A sloping drip tray has a window and two slots through which moving parts pass. This part keeps liquid out of all three and carries a flat shutter that slides level above. Thirty are needed a year.

Measure x from the centre line, y forward from the window's rear edge, z from the tray floor at that edge.

- The floor falls 1.5° towards +y.
- Window: x = ±84, y = 0 to 264, corner radius 6.
- Slots, 6 mm wide: at x = −154.2 from y = 32 to 96, and at x = −105.4 from y = 3 to 125.
- Shutter: level underside at z = 3.5. It moves 58 mm along y at about 9 mm/s and always covers y = −4 to 268 beside the window, except for a slot of its own, 64 mm long, over the one at x = −105.4; a second shutter, riding on the first, covers that.
- Load: about 8 N of shutters, plus light pressure from a felt seal.
- Liquids: water, oil, diamond paste, colloidal silica at pH 10.

The top must be level while the floor falls away, so the height has to grow from about 2.9 mm at the rear to 10 mm at the front. Printing PA12 from powder gives that wedge directly, without a mould for 30 pieces a year. Nylon also lets the shutter glide at these light loads.

Around the window the curb is a rim 3 mm wide. That leaves it 1 mm inside the area the shutter always covers, front and rear.

On the left the rim widens into one tapered island that holds both slots, with about 6 mm of material around their outer ends. Separate rings would leave narrow gutters where paste could settle.

The sloping underside follows the tray, so the part can be bedded in an even layer of polyurethane. It is thin and limp by itself and must be pressed down under a flat plate while that sets.

The underside lies 0.5 mm above the tray, to leave the polyurethane room. If it reached down to the tray itself, a 0.5 mm bed would lift the top to z = 4, and the shutters have only 0.25 mm to spare above them in their tracks. While the bed sets, the plate rests on spacers that hold the top level at z = 3.5. They stand on the sloping tray, so they are 3.4 mm high beside the curb's rear edge and 10.5 mm beside its front edge.

The part in CadQuery (millimetres):

```python
"""Tray curb. A nylon island round window and slots, bedded on the sloping tray in polyurethane. The lower shutter glides on its level top, and together with the upper one shuts the slots.
The window's rear edge lies at y = 172 here, and the tray floor at that edge at z = 279."""

import cadquery as cq

POST_X = 211
XY_TRAVEL = 170
PLATE_T = 12
TABLE_Y = 381
CHEEK_X = 54
DRIP_Z = 277
DRIP_T = 2
DRIP_RIM = 15
DRIP_FALL = 1.5
SHUTTER_TRAVEL = (58, 116)
WINDOW_HALF = 84
WAIST = 37
WAIST_ROOM = 2
RING_ROOM = 16  # in front, where the tray lies low, its window is longer, to clear what moves through it
CURB_W = 3
CURB_T = 3.5  # from the tray to the level top, at the window's rear edge
BEDDING_T = 0.5  # polyurethane between tray and curb
PIN_WAY = 6
RUNNER = 12
FRAME_PITCH = 60

WINDOW_Y0, WINDOW_Y1 = TABLE_Y - XY_TRAVEL - WAIST - WAIST_ROOM, TABLE_Y + WAIST + WAIST_ROOM + RING_ROOM
FALL = cq.Workplane("XY", origin=(0, WINDOW_Y0, DRIP_Z)).transformed(rotate=(-DRIP_FALL, 0, 0))
SHUTTER_Z = DRIP_Z + DRIP_T + CURB_T  # rides on the curb under it
LEVER_EYE = cq.Vector(-CHEEK_X - PLATE_T / 2, TABLE_Y - FRAME_PITCH)
FULCRUM = cq.Vector(RUNNER - 4 - POST_X, TABLE_Y - XY_TRAVEL / 2 - FRAME_PITCH)
LEVER_ARM = FULCRUM - LEVER_EYE
SHUTTER_PINS = [FULCRUM - LEVER_ARM * (travel / XY_TRAVEL) for travel in SHUTTER_TRAVEL]


def pin_way(pin, length):
    """Middle, width and length of the slot in which a shutter's pin runs back from its place."""
    return (pin.x, pin.y - length / 2), PIN_WAY, length + PIN_WAY


TRAY_WAYS = [((0, (WINDOW_Y0 + WINDOW_Y1) / 2), 2 * WINDOW_HALF, WINDOW_Y1 - WINDOW_Y0), *map(pin_way, SHUTTER_PINS, SHUTTER_TRAVEL)]

top = cq.Workplane("XY", origin=(0, 0, SHUTTER_Z))

# curb round the window; its fourth corner runs into the flank
middle, width, length = TRAY_WAYS[0]
island = (
    top.center(*middle)
    .rect(width + 2 * CURB_W, length + 2 * CURB_W)
    .extrude(-DRIP_RIM)
    .edges("|Z")
    .edges(">X or >Y")
    .fillet(6 + CURB_W)
)

# flank round the slots
(x, y), _, length = TRAY_WAYS[1]
inner_x, outer_x = TRAY_WAYS[2][0][0] - PIN_WAY, x - 1.5 * PIN_WAY
inner_y, outer_y = TRAY_WAYS[2][2] / 2 + 2 * CURB_W, length / 2 + CURB_W
flank = (
    top.polyline([
        (outer_x, y - outer_y),
        (inner_x, y - inner_y),
        (6 - WINDOW_HALF, y - inner_y),
        (6 - WINDOW_HALF, y + inner_y),
        (inner_x, y + inner_y),
        (outer_x, y + outer_y),
    ])
    .close()
    .extrude(-DRIP_RIM)
    .edges("|Z")
    .edges("not >X")
    .fillet(6)
)
island = island.union(flank)

# window and slots
for middle, width, length in TRAY_WAYS:
    way = top.center(*middle).rect(width, length).extrude(-DRIP_RIM).edges("|Z").fillet(min(6, width / 3))
    island = island.cut(way)

# sloping underside, on its bedding on the tray
tray = FALL.workplane(offset=DRIP_T + BEDDING_T).rect(1000, 1000).extrude(-3 * DRIP_RIM)
result = island.cut(tray)
```
